Way oil at up to 3 bar has to get from five metering units into five galleries in a milling machine's saddle, one line each, all alike and 12 mm apart. Each unit points down and outward, 30 degrees off vertical, and takes a 4 mm line 8 mm deep; measured from the unit's mouth, the saddle's 4 mm hole stands upright 32.9 mm further out, opens downward about 49 mm higher, and meets a 5 mm cross gallery whose lower side is 58.1 mm up. Units and lines are fitted together by pushing them upward into the saddle, which then carries them through iron dust; at 2,500 machines a year this comes to 12,500 lines.

The unit points down and the hole it feeds opens downward too, so the line has to turn through 150 degrees. One bend does it. A metal tube keeps that shape by itself and stays in its hole without a clip, so it is bent from a coil of aluminium 5052.

The bend's radius is 16 mm, four times the 4 mm diameter, gentle enough to keep the bore open. Before it come 14 mm of straight tube, 8 of them inside the unit. After it the tube rises straight for 55 mm, so all five enter the saddle together in one upward push. Each goes more than 8 mm into its hole and ends 0.5 mm below the gallery, where it can't block the flow.

The bore is 2.8 mm, which leaves a 0.6 mm wall. At 3 bar the stress in it is 0.3 x 1.4 / 0.6 = 0.7 MPa, so handling asks more of the wall than the oil does.

The model, in build123d:

```python
"""Oil tube."""

from functools import cache
from math import cos, radians, sin
from build123d import *

X, Y, Z, ORIGIN = Vector(1, 0, 0), Vector(0, 1, 0), Vector(0, 0, 1), (0, 0, 0)
CUT = Mode.SUBTRACT


def polar(r, angle):
    return r * cos(radians(angle)), r * sin(radians(angle))


OIL_ROOT = Vector(0, -11, 0)
OIL_LEAN = 30
OIL_TUBE_SEAT = 25
OIL_UNIT_L = 33
OIL_BEND_R = 16
OIL_RISER = 29
OIL_WAY = Vector(0, *polar(1, 270 - OIL_LEAN))
OIL_BEND = OIL_ROOT + OIL_WAY * (OIL_UNIT_L + 6) + Vector(0, *polar(OIL_BEND_R, 180 - OIL_LEAN))


def plane(origin=ORIGIN, way=Z, across=None):
    """A plane that looks along way; its x lies along across, or else along x (along y if way is x)."""
    if across is None:
        across = Y if abs(way.X) > 0.99 else X - way * way.X
    return Plane(origin, across, way)


@cache
def make_oil_tube():
    """From a metering unit round and up into the saddle; z is up, -y outward, and the unit's mouth lies at y = -27.5, z = -28.6."""
    start, bend, riser = OIL_ROOT + OIL_WAY * OIL_TUBE_SEAT, OIL_ROOT + OIL_WAY * (OIL_UNIT_L + 6), OIL_BEND - Y * OIL_BEND_R
    with BuildPart() as p:
        with BuildLine() as way:
            Line(start, bend)
            ThreePointArc(bend, OIL_BEND - Z * OIL_BEND_R, riser)
            Line(riser, (0, riser.Y, OIL_RISER))
        with BuildSketch(plane(start, OIL_WAY)):
            Circle(2)
            Circle(1.4, mode=CUT)
        sweep(path=way.line)
    return p.part


result = make_oil_tube()
```
